The outlet valve of a rotary vacuum pump has to open by gas pressure alone 72 times a second, shut by its own spring, and then hold 1.6 bar over three 12 mm holes in a flat iron seat. From the middle one of three M5 clamping screws, 19 mm apart in a row, the holes lie 43 mm forward at the same spacing; the well around the valve is 58 mm wide and runs from 11 mm behind the screws to 60 mm in front, with 6.5 mm corners. A stop clamped on top curves away at 152 mm radius from 8 mm in front of the screws until it slopes at 9°, and the valve works in hot oil with some water vapour; 1,500 pumps are built a year.

The valve is a flat reed of 0.3 mm stainless spring steel, because it springs back and resists rust in oil that carries water. Lying on the stop's curve it bears 190,000 × 0.3 / (2 × 152) = 188 MPa. Shut, the gas presses it into a 12 mm hole with 1.24 × 0.16 × 6² / 0.3² = 79 MPa.

Three tongues share one heel, so the row of screws holds them all and they cannot turn off their holes. Each tongue is 17 mm wide with a round end, which laps its hole by 2.5 mm all round. That leaves 2 mm between tongues, enough for each to lift by itself.

The gaps end 7 mm in front of the screws, under the flat part of the stop, so the bending starts beyond them. Their corners are rounded at 0.9 mm, since a sharp root would start a crack. The blank is laser cut, then its edges are polished round for the same reason.

The model, in build123d:

```python
"""Reed."""

from collections import namedtuple
from build123d import *

Z = Vector(0, 0, 1)
Holes = namedtuple("Holes", "at out depth d pitch", defaults=[0])  # mouths, and the way they face; tapped if they have a pitch
REED_ROW = (-19, 0, 19)
REED_L = 43
REED_W = 17
REED_T = 0.3
REED_HEEL = 7
STOP_W = 2 * REED_ROW[-1] + REED_W
BAFFLE_T = 2.5
REED_HOLES = Holes([(0, y, BAFFLE_T) for y in REED_ROW], Z, BAFFLE_T, 5.5)


def facing(at, out, x=None):
    return Location(Plane(at, x_dir=x, z_dir=out))


def mouths(place, holes, lift=0):
    """The place of each hole's mouth on a placed piece."""
    return [place * facing(at, holes.out) * Pos(0, 0, lift) for at in holes.at]


def rod(d, z0, z1, mode=Mode.ADD):
    with Locations((0, 0, (z0 + z1) / 2)):
        Cylinder(d / 2, abs(z1 - z0), mode=mode)


def bore(d, z0, z1):
    rod(d, z0, z1, Mode.SUBTRACT)


def drill(*sets):
    for holes in sets:
        with Locations(*mouths(Pos(), holes)):
            bore(holes.d, 0, -holes.depth)
            if holes.pitch:
                bore(holes.d - holes.pitch, 0, -holes.depth - 2 * holes.pitch)


def round_corners(sketch, r):
    """Rounds every sharp corner of a sketch's outline."""
    edges = sketch.face().outer_wire().order_edges()
    sharp = [b @ 0 for a, b in zip([edges[-1], *edges], edges) if (a % 1).get_angle(b % 0) > 5]
    fillet([v for v in sketch.vertices() if any((Vector(v) - p).length < 0.01 for p in sharp)], r)


with BuildPart() as p:
    with BuildSketch() as blank:
        RectangleRounded(2 * REED_HEEL, STOP_W, 2)
        with Locations(*[(REED_L, y) for y in REED_ROW]):
            Circle(REED_W / 2)
            Rectangle(REED_L, REED_W, align=(Align.MAX, Align.CENTER))
        round_corners(blank, 0.9)
    extrude(amount=REED_T)
    drill(REED_HOLES)

result = p.part
```
